This part stands on a robot's deck and holds the servo that turns one arm. Datum: the turning axis at deck level. Sizes in mm.

- Deck: M4 inserts 18 ahead, ±27.8, and 51.8 behind, ±31.75. Grooves for ribs 2.4 deep on each side: 9.5 ahead (18–37 aside); 6 (14–47), 21 (14–50) and 40 (14–43) behind.
- Servo: 24.7 wide, 32 high plus 1.5 ridges, mid-height 43.5 up, tail 35.1 behind. M2 holes ±10.25, 29 behind on top and 32.75 below.
- The arm's fork turns 110° each way, with blades 15.7 to 25 and 62 to 73.5 up. Each is 12 round the axis, ±12 wide to 14 ahead, and widens to ±23 from 36 to 46 ahead.
- A holder, 35.4 wide inside, slides down to 34 up; side screws 48 behind, 45 up.
- A guard rests 72 up, screwed 57 behind, ±10.
- Leads enter from behind, to the servo and up to the arm.
- Load at the servo: 4.4 N m tipping forward, 33 N down.
- 200 a year, indoors.

The fork needs the space above and below the servo's front, so a column behind the axis grips the servo by its tail. Column and foot are one PLA print. It lies on its back: the pocket opens upward, and bending runs along the layers.

Behind the pocket the column is 35 by 27 mm. There the load is 4.4 + 33 × 0.049 = 6.0 N m, or about 1.5 MPa in a solid column. Inside its walls the print is 75 to 85 % air. If only 15 % of the section bore the load, that would be 1.5 / 0.15 = 10 MPa, a quarter of the 40 MPa or so that toughened PLA bears along its layers.

The pocket is 25.0 mm wide. Crush ribs 0.15 mm high close it to the servo's 24.7, so a tight print still takes the case's width. Above and below the case the play is only 0.05 mm a side, without ribs, so the printer must first be set with a gauge.

The foot is 15 mm thick and stays 0.7 mm under the fork. Its ribs have one 45° flank and key it in the deck. The bolt heads are sunk, with 7.6 mm of foot under them.

A tunnel 14 by 9 mm leads the wires in from behind, and a 13 mm teardrop hole takes those for the arm up through the column.

The model, in CadQuery:

```python
"""Arm base."""

import math
import cadquery as cq

SNUG = 0.05                     # a side, round a servo; the printer is set to it with a gauge
LEAD_IN, DIAMOND_TIP = 0.6, 0.7
M2_CLEAR, M2_PILOT, M2_HEAD, M2_FLOOR = 2.4, 1.5, 4.2, 2
M3_PILOT = 2.3
M4_CLEAR = 4.5
M4_HEAD = 8.4
SERVO_W = 24.7
SERVO_NOSE = 10.1
SERVO_TAIL = 35.1
SERVO_FACE = 16
RIDGE_TOP = 17.5
RIDGE_W = 9
SCREW_Y = 10.25
SCREW_FAR = {1: -29, -1: -32.75}
HORN_FACE = 18.5
POCKET_W, POCKET_H, POCKET_END = SERVO_W / 2 + SNUG, SERVO_FACE + SNUG, SERVO_TAIL + 2 * SNUG
GROOVE_W, GROOVE_H = RIDGE_W / 2 + 0.2, RIDGE_TOP + 0.2
CRUSH_H, CRUSH_R, CRUSH_PITCH = 0.15, 2, 27      # crush ribs on a pocket's side walls: height, radius, apart
RIBBED_W = SERVO_W / 2 + CRUSH_H
PAN_HORN = 62
PAN_SERVO_Z = PAN_HORN - HORN_FACE
FOOT_T, FOOT_REAR, FOOT_EDGE = 15, -62, 1.5
FOOT = [(FOOT_REAR, 50), (-38, 50), (-21, 55.5), (-13, 54.5), (25, 30), (26, 23), (2, 12), (-20, 12)]
FOOT_BOLTS = [(x, s * y) for x, y in ((18, 27.8), (-51.8, 31.75)) for s in (1, -1)]
FOOT_BOLT_SEAT = 7.6
FOOT_EYES = [(-55, s * 43.5) for s in (1, -1)]
RIB_H, RIB_W = 2.4, 2
RIBS = [(9.5, 18, 37), (-6, 14, 47), (-21, 14, 50), (-40, 14, 43)]      # x, from y, to y
DIAMOND, DIAMOND_FIRST, DIAMOND_STEP = (8, 5), (9, 33.5), (8.6, 5.2)
DIAMOND_ROWS = [(0, 4), (0, 4), (-1, 4), (0, 4), (2, 3)]
COLUMN_TOP, COLUMN_W, COLUMN_LEDGE = 72, 17.5, 34
COLUMN_ROOF = [(-14.2, 2), (-17.5, 7.5), (-24, 13), (-33, COLUMN_W), (FOOT_REAR, COLUMN_W)]
COLUMN_WALLS = [(-26, 14), *COLUMN_ROOF[3:]]
COLUMN_FLOOR = [(-20, 11), (-26, 14), (-33, COLUMN_W), (FOOT_REAR, COLUMN_W)]
COLUMN_PLINTH = [(-33, COLUMN_W), (-38, 20.5), (FOOT_REAR, 20.5)]
COLUMN_HOLE = (-49, 13)         # x, across; the leads to the lift and elbow servos rise in it
TUNNEL = (7, 2, 11)             # half width, from z, to z; for the leads that enter from behind
HOLDER_SCREW = (-48, 45)        # x, z
CUP_SCREWS, CUP_PILOT = [(-57, 10), (-57, -10)], 8


def both(half):
    """An outline from its half on the side of +v."""
    return [*half, *((u, -v) for u, v in reversed(half))]


def slab(outline, z0, z1, on="XY"):
    """An outline on a plane, extruded from z0 to z1 along the plane's normal."""
    return cq.Workplane(on).workplane(offset=z0).polyline(outline).close().extrude(z1 - z0)


def block(x0, x1, y0, y1, z0, z1, on="XY"):
    return slab([(x0, y0), (x1, y0), (x1, y1), (x0, y1)], z0, z1, on)


def rounds(spots, d, z0, z1, on="XY"):
    return cq.Workplane(on).workplane(offset=z0).pushPoints(spots).circle(d / 2).extrude(z1 - z0)


def teardrops(spots, d, z0, z1):
    """Holes that lie level on the printer, with their roof toward +x."""
    r = d / 2
    c = r / math.sqrt(2)
    drop = (
        cq.Workplane("XY", origin=(0, 0, z0))
        .moveTo(2 * c, 0)
        .lineTo(c, c)
        .threePointArc((-r, 0), (c, -c))
        .close()
        .extrude(z1 - z0)
        .val()
    )
    return cq.Workplane("XY").pushPoints(spots).eachpoint(lambda loc: drop.moved(loc))


def diamonds(spots, size, z0, z1):
    a, b = size[0] / 2, size[1] / 2
    diamond = slab([(a, 0), (0, b), (-a, 0), (0, -b)], z0, z1).edges("|Z").fillet(DIAMOND_TIP).val()
    return cq.Workplane("XY").pushPoints(spots).eachpoint(lambda loc: diamond.moved(loc))


def mouth(y0, y1, z0, z1, x):
    """The lead-in chamfer of a square pocket that opens at x; z is from the servo's middle."""
    w, h, e = y1 - y0, z1 - z0, LEAD_IN + 0.1
    return (
        cq.Workplane("YZ", origin=(x + 0.1, (y0 + y1) / 2, PAN_SERVO_Z + (z0 + z1) / 2))
        .rect(w + 2 * e, h + 2 * e)
        .workplane(offset=-(LEAD_IN + 0.2))
        .rect(w - 0.2, h - 0.2)
        .loft(ruled=True)
    )


def ribbed_room(x0, x1):
    """The side walls stand off the servo, and two crush ribs on each close the room to the case's width."""
    section = cq.Workplane("YZ", origin=(x0, 0, PAN_SERVO_Z))
    ribs = section.rarray(SERVO_W + 2 * CRUSH_R, CRUSH_PITCH, 2, 2).circle(CRUSH_R).extrude(x1 - x0)
    room = cq.Workplane("YZ", origin=(x0, 0, PAN_SERVO_Z)).rect(2 * RIBBED_W, 2 * POCKET_H).extrude(x1 - x0)
    return room.cut(ribs)


def case_screws(side):
    return [(SCREW_FAR[side], SCREW_Y), (SCREW_FAR[side], -SCREW_Y)]


def rib_section(x):
    return [(x + RIB_W / 2, 0), (x + RIB_W / 2, -RIB_H), (x - RIB_W / 2, -RIB_H), (x - RIB_W / 2 - RIB_H, 0)]


# foot
base = (
    slab(both(FOOT), 0, FOOT_T)
    .edges("|Z").fillet(2.5)
    .faces(">Z").edges().chamfer(FOOT_EDGE)
)
base = base.union(block(FOOT_REAR, COLUMN_FLOOR[0][0], -COLUMN_FLOOR[0][1], COLUMN_FLOOR[0][1], FOOT_T - FOOT_EDGE, FOOT_T))
base = base.union(slab(both(COLUMN_PLINTH), FOOT_T - FOOT_EDGE, FOOT_T))
(x0, y0), (dx, dy) = DIAMOND_FIRST, DIAMOND_STEP
spots = [(x0 - (i + j) * dx, s * (y0 + (i - j) * dy)) for j, row in enumerate(DIAMOND_ROWS) for i in range(*row) for s in (1, -1)]
base = base.cut(diamonds(spots, DIAMOND, 2, FOOT_T))
for x, y_from, y_to in RIBS:
    for s in (1, -1):
        base = base.union(slab(rib_section(x), s * y_from, s * y_to, "XZ"))

# the upright that holds a pan servo by its tail
floor, roof = PAN_SERVO_Z - POCKET_H, PAN_SERVO_Z + POCKET_H
base = (
    base
    .union(slab(both(COLUMN_FLOOR), FOOT_T, floor))
    .union(slab(both(COLUMN_WALLS), floor, roof))
    .union(slab(both(COLUMN_ROOF), roof, COLUMN_TOP))
    .union(slab(both(COLUMN_PLINTH), FOOT_T, COLUMN_LEDGE))
)

# room for a servo that slides in tail first, with grooves for its ridges
to = SERVO_NOSE + 20
base = (
    base
    .cut(ribbed_room(-POCKET_END, to))
    .cut(block(-POCKET_END, to, -GROOVE_W, GROOVE_W, PAN_SERVO_Z - GROOVE_H, PAN_SERVO_Z + GROOVE_H))
    .cut(mouth(-POCKET_W, POCKET_W, 1 - POCKET_H, POCKET_H - 1, COLUMN_WALLS[0][0]))
    .cut(mouth(-COLUMN_W, COLUMN_W, -POCKET_H, 0, COLUMN_FLOOR[0][0]))
)
nose, root = COLUMN_ROOF[0][0], COLUMN_ROOF[1][0]
base = base.cut(slab([(root - 1, roof), (nose, roof), (nose, roof + 2 * LEAD_IN)], -COLUMN_W, COLUMN_W, "XZ"))

seat, reach = SERVO_FACE + M2_FLOOR, 50
for side in (1, -1):
    base = base.cut(rounds(case_screws(side), M2_CLEAR, PAN_SERVO_Z + side * SERVO_FACE, PAN_SERVO_Z + side * seat))
    base = base.cut(teardrops(case_screws(side), M2_HEAD, PAN_SERVO_Z + side * seat, PAN_SERVO_Z + side * reach))
base = base.cut(teardrops([(COLUMN_HOLE[0], 0)], COLUMN_HOLE[1], -RIB_H, COLUMN_TOP))
for side in (1, -1):
    base = base.cut(rounds([HOLDER_SCREW], M2_PILOT, side * (COLUMN_W - 6), side * COLUMN_W, "XZ"))

tunnel = block(-TUNNEL[0], TUNNEL[0], *TUNNEL[1:], FOOT_REAR, FOOT[-1][0], "YZ").edges("|X").fillet(2)
base = (
    base
    .cut(tunnel)
    .cut(rounds(CUP_SCREWS, M3_PILOT, COLUMN_TOP - CUP_PILOT, COLUMN_TOP))
    .cut(rounds(FOOT_BOLTS + FOOT_EYES, M4_CLEAR, -RIB_H, FOOT_T))
    .cut(rounds(FOOT_BOLTS, M4_HEAD, FOOT_BOLT_SEAT, FOOT_T))
)

result = base
```
